- The plug at the root of a welding torch's exchangeable neck. It carries current, gas and wire from the torch body into the neck.
- Datum: the body's end face; depths go into the body, in mm.
- Body: bore 16 down to 18, its mouth chamfered by 0.5, then tapering to a bore of 14 from 21 to 32. A slot 3.02 wide, open at the face and down to 6, takes a 3 mm pin.
- Neck: copper tube, 15.9 outside and 8.5 inside, joined for good. The joint must stand the torch's heat.
- A nut with an inside width of 22.5 pulls on a shoulder 10 above the face.
- 350 A at 60% duty. A liner of 4 mm passes through, with the shielding gas round it; the gas may not leak back.
- A new neck must point the same way as the old one.
- 400 a year, plus spares.

The collar must conduct, braze to copper and hold close fits, so I turn it from C360 brass.

Current crosses at the end face. A 21 mm flange presses there on a ring of about 95 mm², which makes 350 / 95 = 3.7 A/mm². The flange is 10 mm high, so its top is the shoulder that the nut pulls on. It also holds a socket 16 mm wide and 7 mm deep, into which the neck is silver brazed.

Below the face, a 15.98 mm shank guides the neck in the body. A 13.96 mm nose follows with a groove for an O-ring of 2 mm cord. The groove is 1.5 mm deep to the seal's bore, which squeezes the cord by a quarter. The smaller nose lets the ring slide in without crossing the slot.

A 3 mm pin, pressed in 4 mm below the face, drops into the slot and sets the collar's direction. The socket is round and the tube is still straight when it is brazed in, so the jig that later bends the neck must hold the pin in the plane of the bend. The 5.5 mm bore leaves 11 mm² round the liner for the gas.

The part in FreeCAD (millimetres):

```python
"""Neck collar. The body's end face is at z = 222; the neck points up, and depths into the body go down."""

import math
import FreeCAD as App
import Part
from FreeCAD import Vector

LEAD = 0.5  # lead-in chamfer
PLAY = 0.04
PRESS = 0.01
SLIP = 0.02
NECK_Z = (225, 270)


def front(x, y=0, z=0):
    return App.Placement(Vector(x, y, z), App.Rotation(Vector(0, 0, 1), Vector(1, 0, 0)))


def turned(profile, plane=App.Placement()):
    """The profile (radius, height), revolved about the plane's normal."""
    points = [Vector(r, 0, z) for r, z in profile]
    face = Part.Face(Part.makePolygon(points + points[:1]))
    solid = face.revolve(Vector(0, 0, 0), Vector(0, 0, 1), 360)
    return solid.transformed(plane.toMatrix())


def steps(*points):
    """A lathe profile from corners (diameter, height); a third number breaks that corner."""
    profile = []
    for k, (d, z, *size) in enumerate(points):
        if not size:
            profile.append((d / 2, z))
            continue
        for other in (points[k - 1], points[(k + 1) % len(points)]):
            f = size[0] / math.hypot((other[0] - d) / 2, other[1] - z)
            profile.append((d / 2 + f * (other[0] - d) / 2, z + f * (other[1] - z)))
    return profile


def seat(plane, d, depth):
    """A bore of H7 with a lead-in."""
    r = d / 2
    return turned([(0, 0), (r + LEAD, 0), (r, -LEAD), (r, -depth), (0, -depth)], plane)


TORCH_BODY_Z = (60, 222)
NECK_SEAT, NECK_SEAL_SEAT, NECK_GROOVE, NECK_GROOVE_Z, COLLAR_TOP, COLLAR_BORE = 16, 14, 11, (194, 196.65), TORCH_BODY_Z[1] + 10, 5.5
NECK_DOWEL = seat(front(NECK_SEAT / 2, z=TORCH_BODY_Z[1] - 4), 3 - PRESS, 4.2)
NECK_COLLAR = steps((COLLAR_BORE, 191), (NECK_SEAL_SEAT - PLAY, 191, LEAD), (NECK_SEAL_SEAT - PLAY, NECK_GROOVE_Z[0]), *((NECK_GROOVE, z) for z in NECK_GROOVE_Z),
                    (NECK_SEAL_SEAT - PLAY, NECK_GROOVE_Z[1]), (NECK_SEAL_SEAT - PLAY, 205), (NECK_SEAT - SLIP, 205, LEAD), (NECK_SEAT - SLIP, TORCH_BODY_Z[1]),
                    (21, TORCH_BODY_Z[1], 0.3), (21, COLLAR_TOP, 0.3), (16, COLLAR_TOP), (16, NECK_Z[0]), (COLLAR_BORE, NECK_Z[0]))

result = turned(NECK_COLLAR).cut(NECK_DOWEL)
Part.show(result)
```
